- Turns the pull strap of a rowing machine on its way from the handle to the drum.
- Strap: polyester webbing, 25 mm wide and 1.2 mm thick. It turns through up to about 56° here and runs both ways at every stroke. A quarter twist in the strap begins or ends close by, so it tends to wander sideways.
- Runs on two ball bearings, 10 x 26 x 8 mm, on an M10 bolt. Their outer faces are 32 mm apart, and a 16 mm spacer stands between their inner rings.
- Steel on either side of the roller, 41 mm apart.
- Load: 600 N in the strap, so about 2 x 600 x sin 28° = 560 N on the roller.
- Two in each machine, 6,000 a year; about 1.4 million strokes.

Webbing that runs back and forth wants a smooth, hard surface, so the roller is moulded in acetal. The two bearing seats are then bored, because a moulded bore would not hold the fit: 25.92 mm for the 26 mm bearing.

Its width is 32 mm, flush with the bearings, which leaves 4.5 mm to the steel on each side. Each seat is 8 mm deep. Between them a 16 mm long core of about 22 mm bore forms the shoulders and clears the spacer.

The tread is 32 mm across, which leaves 3 mm of wall over the bearings, where the strap presses. Flanges 40 mm across and 2 mm thick keep the twisting strap on. The tread between them is 27 mm wide, 1 mm more than the strap on each side, and the flanges' inner faces lean outward slightly, so the strap's edge slides back down.

The model, in CadQuery:

```python
"""Guide roller."""

import cadquery as cq

ROLLER_W = 32
HARD_SEAT = 25.92
BEARING_W = 8
GUIDE_R = 16
GUIDE_FLANGE = 20

w = ROLLER_W / 2

# A wheel with a bearing seat in each face; corners (r, z) run from the middle of the bore to the tread.
half = [
    (10.8, 0),
    (11, w - BEARING_W),
    (HARD_SEAT / 2, w - BEARING_W),
    (HARD_SEAT / 2, w),
    (GUIDE_FLANGE, w),
    (GUIDE_FLANGE, w - 2),
    (GUIDE_R, w - 2.5),
]

result = (
    cq.Workplane("XZ")
    .polyline(half + [(r, -z) for r, z in half[:0:-1]])
    .close()
    .revolve(360, (0, 0), (0, 1))
)
```
